- Datum: the end face of a stator's steel stack, with twelve teeth 7.5 wide. One insulator covers each end.
- Wire of 0.9 mm is wound tightly over it, round each tooth between radius 33.1 and 41.5. The coil head builds up 3.5 mm at its inner end and 5.7 mm at its outer end.
- A needle 2 mm wide passes between neighbouring teeth from the bore. Later a rotor of 59 mm turns there.
- Slot liners 0.5 mm thick stand 1.5 mm proud beside each tooth.
- Stack: three holes of 2.5 at radius 44, 120° apart, on tooth centre lines.
- Circuit board, 2 thick: the same three holes, underside 10 mm above the datum.
- The housing leaves 92 mm across.
- 480 V AC, 155 °C, potted in epoxy.
- 6,000 a year.

One moulding does four jobs: it insulates the tooth ends, shapes the coils, locates itself and carries the board. PPS with 40 % glass stays stiff at 155 °C under wire tension.

A saddle 3 mm high covers each tooth. The liners beside it reach 8.5 mm across, and over a saddle that only fits between them, 7.4 mm wide, tight wire turns about 44° on their square edges. So from 1.7 mm above the steel the saddle is 8.5 mm wide and covers the liners, 0.2 mm clear of their ends. Its edges are rounded to 1.5 mm, and the wire turns less than 4° at the liner's edge and at the step's. The coil then tops out at 6.5 mm inside and 8.7 mm outside. An inner fence of 8 mm and an outer ring of 10 mm therefore hold every turn.

The fences stand 3.5 mm apart at their narrowest, enough for the needle. They begin at radius 30.5, 1 mm clear of the rotor.

Three 2.2 mm pegs enter the stack and three posts enter the board. The mould parts at the face on the steel, with 1° of draft on the tall walls. Beside each tooth it parts 1.7 mm higher: the mould half on the steel side forms the step, and the saddle's sides below it narrow toward the steel to leave that half. The ring is 91 mm across, inside the 92 allowed.

The model, in FreeCAD:

```python
"""End insulator."""

import math
import FreeCAD as App
import Part
from FreeCAD import Vector

TEETH = 12
TOOTH_W = 7.5
TOOTH_NECK = 32.5
YOKE_R = 42.5
HALF_PITCH = 180 / TEETH
PEGS = 3
PEG_R = 44
PEG_D = 2.2
PEG_L = 2
SADDLE_H, SADDLE_R, INSULATOR_H, INSULATOR_D, FENCE_R, FENCE_W = 3, 1.5, 10, 91, 30.5, 12.4
MOULD_DRAFT = 1
BOARD_T = 2
LINER_T, LINER_PROUD = 0.5, 1.5
SADDLE_STEP = LINER_PROUD + 0.2  # from here up the saddle covers the slot liners

ORIGIN, UP = Vector(0, 0, 0), Vector(0, 0, 1)


def polar(r, degrees):
    return r * math.cos(math.radians(degrees)), r * math.sin(math.radians(degrees))


PEG_PLACES = [polar(PEG_R, 90 + 360 / PEGS * k) for k in range(PEGS)]


def inset(height, taper):
    return height * math.tan(math.radians(taper))


def tapered_prism(points, height, taper):
    """A solid on convex, counterclockwise (x, y) corners; it narrows upward by taper degrees a side."""
    n = len(points)
    bottom = [Vector(x, y, 0) for x, y in points]
    top = []
    for i, p in enumerate(bottom):
        before = (p - bottom[i - 1]).normalize()
        after = (bottom[(i + 1) % n] - p).normalize()
        shift = (after - before) * (inset(height, taper) / before.cross(after).Length)
        top.append(p + shift + Vector(0, 0, height))
    loops = [bottom[::-1], top]
    for i in range(n):
        j = (i + 1) % n
        loops.append([bottom[i], bottom[j], top[j], top[i]])
    faces = [Part.Face(Part.makePolygon(loop + [loop[0]])) for loop in loops]
    return Part.Solid(Part.Shell(faces))


def around(shapes):
    """Copies of the shapes at every tooth."""
    return [s.rotated(ORIGIN, UP, 360 / TEETH * k) for k in range(TEETH) for s in shapes]


def make_end_insulator():
    """A ring on the yoke, a saddle and a fence on each tooth; pegs below, posts for the board above."""
    half, wide = TOOTH_W / 2 - 0.05, TOOTH_W / 2 + LINER_T  # between the slot liners, and over them

    ring = Part.makeCone(INSULATOR_D / 2, INSULATOR_D / 2 - inset(INSULATOR_H, MOULD_DRAFT), INSULATOR_H)
    corner_r = YOKE_R / math.cos(math.radians(HALF_PITCH))
    corners = [polar(corner_r, HALF_PITCH + 360 / TEETH * k) for k in range(TEETH)]
    ring = ring.cut(tapered_prism(corners, INSULATOR_H, -MOULD_DRAFT))

    saddle = Part.makeBox(YOKE_R - TOOTH_NECK + 1, 2 * wide, SADDLE_H, Vector(TOOTH_NECK - 0.5, -wide, 0))
    top_edges = [e for e in saddle.Edges if e.BoundBox.ZMin > SADDLE_H - 0.01 and e.BoundBox.XLength > 1]
    saddle = saddle.makeFillet(SADDLE_R, top_edges)

    fence_h = INSULATOR_H - 2
    fence = tapered_prism(
        [
            (FENCE_R - 2, -FENCE_W / 2),
            (FENCE_R + 0.2, -FENCE_W / 2),
            (TOOTH_NECK, -half),
            (TOOTH_NECK, half),
            (FENCE_R + 0.2, FENCE_W / 2),
            (FENCE_R - 2, FENCE_W / 2),
        ],
        fence_h,
        MOULD_DRAFT,
    )
    bore = Part.makeCone(FENCE_R, FENCE_R + inset(fence_h, MOULD_DRAFT), fence_h)
    fence = fence.cut(bore.rotated(ORIGIN, UP, 180))  # keeps the cone's seam off the fence

    tooth = saddle.fuse(fence)
    insulator = ring.multiFuse(around([tooth])).removeSplitter()

    # room for the liners under the saddles' edges; it narrows upward, so that the mould half on the steel side can leave
    x0, x1 = TOOTH_NECK - 0.5, YOKE_R + 0.1
    y0, y1 = half - 0.05, wide + 0.5
    rooms = [
        tapered_prism([(x0, a), (x1, a), (x1, b), (x0, b)], SADDLE_STEP, MOULD_DRAFT)
        for a, b in ((y0, y1), (-y1, -y0))
    ]
    insulator = insulator.cut(around(rooms))

    pegs = []
    for z, length, direction in ((0, PEG_L, Vector(0, 0, -1)), (INSULATOR_H, BOARD_T, UP)):
        for x, y in PEG_PLACES:
            pegs.append(Part.makeCone(PEG_D / 2, PEG_D / 2 - inset(length, 3), length, Vector(x, y, z), direction))
    return insulator.multiFuse(pegs).removeSplitter()


result = make_end_insulator()
Part.show(result)
```
